Design the link that joins one tail of our log tongs to the pull ring. Measure from the axis of its pin.

The tail is 11.5 mm thick and 43 mm wide, with a 19 mm hole; its corners reach 27 mm from the axis. The link has to swing round it and lean 13° to either side. The ring is of 16 mm round stock and must run freely in the link.

The pin is a 16 mm screw pin, M16 x 2 over its last 20 mm, 63 mm long under a 22 mm collar. It turns in the tail, so it goes in with permanent thread lock. It should end flush, so that nothing snags. When the tongs shut, the neighbouring link's pin comes within 36 mm, and that link has the same ears.

The pull on one link reaches 5.3 kN. Expect mud, rain and frost. Quantity: 10,000 a year.

A U of 13 mm round stock straddles the tail and holds the ring in its crown. Leaning 13°, the tail takes up about 21 mm along the pin, and the ears stand 29 mm apart at the hole. The inside of the crown is 64.5 mm from the pin, so on a taut link the ring's near side is about 21 mm clear of the tail's corners.

Taking the legs as no help to the crown, it bends with 2.65 kN x 21.5 mm = 57 N·m, or about 260 MPa before the effect of the curve. Quenched and tempered C45 carries that.

At 10,000 a year it is drop forged, lying flat. The ears are crowned by 14° to leave the dies, and at 28 mm across they pass the next link's. Both are drilled in line: one is tapped through 18 mm, the other bored 16.5 mm and spot faced for the collar. Powder coat keeps off the rust, except in the crown, where the ring soon wears it through. The tapped hole is masked: powder would choke the thread, and the thread lock needs clean steel.

The model, in FreeCAD:

```python
"""Shackle."""

import math

import FreeCAD as App
import Part
from FreeCAD import Vector

STOCK_D = 13
JAW = 30  # between the legs
CROWN_AT = 71
LEG_Z = (JAW + STOCK_D) / 2
EAR_D, EAR_T, EAR_CROWN, EAR_R = 28, 22, 14, 5  # across, thickness on the axis, slope of the faces, edge radius
EAR_Z = LEG_Z + 2  # the ears are 18 thick at the hole, for one diameter of thread
EAR_BLEND = 4
PIN_D = 16
EAR_HOLE_D = 16.5
MOUTH_D = 18  # countersink of the threaded ear
SEAT_D, SEAT_Z = 28, EAR_Z + 7  # spot face for the collar
PIN_L = 63
as_forged = False

# legs and crown
crown = Part.Wire([
    Part.makeLine(Vector(0, 0, LEG_Z), Vector(CROWN_AT - LEG_Z, 0, LEG_Z)),
    Part.Arc(
        Vector(CROWN_AT - LEG_Z, 0, LEG_Z),
        Vector(CROWN_AT, 0, 0),
        Vector(CROWN_AT - LEG_Z, 0, -LEG_Z),
    ).toShape(),
    Part.makeLine(Vector(CROWN_AT - LEG_Z, 0, -LEG_Z), Vector(0, 0, -LEG_Z)),
])
stock = Part.Wire([Part.makeCircle(STOCK_D / 2)])
stock.Placement = App.Placement(Vector(0, 0, LEG_Z), App.Rotation(Vector(1, 1, 1), 120))
shackle = crown.makePipeShell([stock], True, False)

# ears, crowned so that they leave the die
slope = math.radians(EAR_CROWN)
arc_x = EAR_D / 2 - EAR_R
arc_z = EAR_T / 2 - arc_x * math.tan(slope) - EAR_R / math.cos(slope)
# edge radius, from the sloping face to the rim
edge = [
    Vector(arc_x + EAR_R * math.cos(a), 0, arc_z + EAR_R * math.sin(a))
    for a in (math.pi / 2 - slope, (math.pi / 2 - slope) / 2, 0)
]
low_edge = [Vector(p.x, 0, -p.z) for p in reversed(edge)]
top, bottom = Vector(0, 0, EAR_T / 2), Vector(0, 0, -EAR_T / 2)
profile = Part.Wire([
    Part.makeLine(top, edge[0]),
    Part.Arc(*edge).toShape(),
    Part.makeLine(edge[2], low_edge[0]),
    Part.Arc(*low_edge).toShape(),
    Part.makeLine(low_edge[2], bottom),
    Part.makeLine(bottom, top),
])
ear = Part.Face(profile).revolve(Vector(0, 0, 0), Vector(0, 0, 1), 360)
ears = [ear.translated(Vector(0, 0, z)) for z in (EAR_Z, -EAR_Z)]
shackle = shackle.fuse(ears)
blend_edges = [
    e for e in shackle.Edges
    if not e.Degenerated and isinstance(e.Curve, Part.BSplineCurve)
]
shackle = shackle.makeFillet(EAR_BLEND, blend_edges)

if not as_forged:
    # threaded ear
    mouth_z = PIN_L - SEAT_Z
    threaded_hole = Part.Face(Part.makePolygon([
        Vector(0, 0, mouth_z - JAW),
        Vector(PIN_D / 2, 0, mouth_z - JAW),
        Vector(PIN_D / 2, 0, mouth_z - (MOUTH_D - PIN_D) / 2),
        Vector(MOUTH_D / 2, 0, mouth_z),
        Vector(MOUTH_D / 2, 0, mouth_z + EAR_T),
        Vector(0, 0, mouth_z + EAR_T),
        Vector(0, 0, mouth_z - JAW),
    ])).revolve(Vector(0, 0, 0), Vector(0, 0, 1), 360)
    # plain ear with the collar's seat
    plain_hole = Part.makeCylinder(EAR_HOLE_D / 2, JAW, Vector(0, 0, -SEAT_Z))
    spot_face = Part.makeCylinder(SEAT_D / 2, EAR_T, Vector(0, 0, -SEAT_Z - EAR_T))
    shackle = shackle.cut(threaded_hole).cut(plain_hole).cut(spot_face)

result = shackle
Part.show(result)
```
